Above a disposable vacuum filter, this part holds 1000 mL of sample, shows the level in 100 mL steps and lets all of it drain onto the filter. Heights run from the face that presses on the filter's edge: the membrane is Ø92.4 and must stay open over Ø88; the high-impact polystyrene base below has a weld ledge 1.1 mm down, from Ø92.9 to Ø95.9, on a Ø96 flange; and a loose lid rests on the upper rim by four lugs that reach 3 mm inward from a Ø137.2 circle. No glue may touch the liquid, melt must not reach the membrane, the height available is 140 mm, and 300,000 gamma-sterilised pieces are needed each year.

The user must see the level and the piece must weld to a styrene base, so it is clear medical polystyrene, injection moulded with a 1.6 mm wall.

The wall curves outward from Ø98.6 at the foot to a Ø136.6 rim bead, which leaves 0.3 mm a side inside the lid's lugs. A litre then stands about 17 mm below the rim of a 109.5 mm funnel. Because the outside narrows all the way down, the mould opens in one straight draw. Scale marks only 0.2 mm proud release with it.

A sloping shelf leads the last liquid into the Ø88 opening. The foot's face reaches out to Ø93.8, past the membrane's edge, and presses on it all round. Outside it a step carries the weld ridge, 0.7 wide and 0.5 high, at Ø95, and the space between catches flash. A lip with 0.2 mm play a side drops over the flange and centres the funnel for welding.

The part in build123d (millimetres):

```python
"""Funnel."""

from math import degrees, pi, sqrt
from build123d import *

NOMINAL_ML = 1000
BOTTLE_H = 163
TICK_SHORT = 9
TICK_W = 1.6
GASKET_T = 2
GASKET_SQUEEZE = 0.4
FILTER_R, MEMBRANE_R, MEMBRANE_T, DISC_PLAY = 44, 46.2, 0.15, 0.2  # the sealed edge lies between the two radii
MEMBRANE_PINCH = 0.05
COLLAR_H = 51
FLANGE_R = 48
LAND_R, LEDGE_Z = MEMBRANE_R + DISC_PLAY, COLLAR_H - 1  # the funnel is welded on a ledge outside and below the land
SEAT_Z = 30.5
RIM_Z = SEAT_Z - GASKET_T + GASKET_SQUEEZE
FUNNEL_H, FUNNEL_WALL, FUNNEL_TOP_R, BELLY_R, BELLY_Z = 109.5, 1.6, 67.7, 61.8, 51
FOOT_R, FOOT_H, LIP_H, LIP_PLAY = 49.3, 1.2, 2.6, 0.2
BEAD_R, BEAD_H, BEAD_EDGE = 68.3, 2.2, 0.4
SHELF_H = 3.5
WELD_R, WELD_W, WELD_H = 47.5, 0.7, 0.5  # the weld ridge
WELD_GAP, FLASH_TRAP = 0.2, 0.5  # room for the melt under the ridge's step and beside it
FUNNEL_TICK_H = 0.2
COLLAR_AT = BOTTLE_H - RIM_Z
FUNNEL_AT = COLLAR_AT + COLLAR_H + MEMBRANE_T - MEMBRANE_PINCH


def section(*points):
    """A closed outline of (radius, height) points, to revolve; a third number rounds that corner."""
    with BuildSketch(Plane.XZ) as sketch:
        Polygon(*[point[:2] for point in points], align=None)
        for r, z, corner in (point for point in points if len(point) > 2):
            fillet(sketch.vertices().sort_by_distance((r, z))[0], corner)
    return sketch.sketch


def level(ml, area, floor):
    """The height to which ml fills a vessel whose inside section is area(z)."""
    z, room, step = floor, ml * 1000, 0.05
    while room > 0:
        z, room = z + step, room - area(z) * step
    return z


def tick(radius, z, length, height):
    """A scale mark on the wall radius(z), centred on +X; it is engraved in the mould, and so stands proud."""
    low, high, angle = z - TICK_W / 2, z + TICK_W / 2, degrees(length / radius(z))
    with BuildPart() as mark:
        revolve(section((radius(low) - 0.3, low), (radius(z) + height, z - TICK_W / 6), (radius(z) + height, z + TICK_W / 6),
                        (radius(high) - 0.3, high)), Axis.Z, angle)
    return Rot(Z=-angle / 2) * mark.part


FUNNEL_ARC = Edge.make_three_point_arc((FOOT_R, FOOT_H), (BELLY_R, BELLY_Z), (FUNNEL_TOP_R, FUNNEL_H))


def funnel_r(z):
    centre = FUNNEL_ARC.arc_center
    return centre.X + sqrt(FUNNEL_ARC.radius ** 2 - (z - centre.Y) ** 2)


def funnel_room():
    """The inside: the filter opening, a shelf that drains to it, and the curved wall."""
    with BuildPart() as room:
        with BuildSketch(Plane.XZ):
            with BuildLine():
                wall = ThreePointArc([(funnel_r(z) - FUNNEL_WALL, z) for z in (SHELF_H, BELLY_Z, FUNNEL_H)])
                Polyline(wall @ 1, (0, FUNNEL_H), (0, 0), (FILTER_R, 0), (FILTER_R + 0.1, FOOT_H), wall @ 0)
            make_face()
        revolve(axis=Axis.Z)
    return room.part


bead_z, lip_r, step = FUNNEL_H - BEAD_H, FLANGE_R + LIP_PLAY, COLLAR_AT + LEDGE_Z + WELD_GAP - FUNNEL_AT
with BuildPart() as funnel:
    with BuildSketch(Plane.XZ):
        with BuildLine():
            wall = ThreePointArc([(funnel_r(z), z) for z in (FOOT_H, BELLY_Z, bead_z - 0.5)])
            Polyline(wall @ 1, (BEAD_R, bead_z), (BEAD_R, FUNNEL_H - BEAD_EDGE), (BEAD_R - BEAD_EDGE, FUNNEL_H), (0, FUNNEL_H), (0, 0),
                     (LAND_R + FLASH_TRAP, 0), (LAND_R + FLASH_TRAP + 0.05, step),
                     (WELD_R - WELD_W / 2, step), (WELD_R, step - WELD_H), (WELD_R + WELD_W / 2, step),
                     (lip_r, step), (lip_r + 0.1, -LIP_H), (FOOT_R - 0.05, -LIP_H), wall @ 0)
        make_face()
    revolve(axis=Axis.Z)
    add(funnel_room(), mode=Mode.SUBTRACT)
    for ml in range(100, NOMINAL_ML + 1, 100):
        add(tick(funnel_r, level(ml, lambda z: pi * (funnel_r(z) - FUNNEL_WALL) ** 2, 0), TICK_SHORT, FUNNEL_TICK_H))

result = funnel.part
```
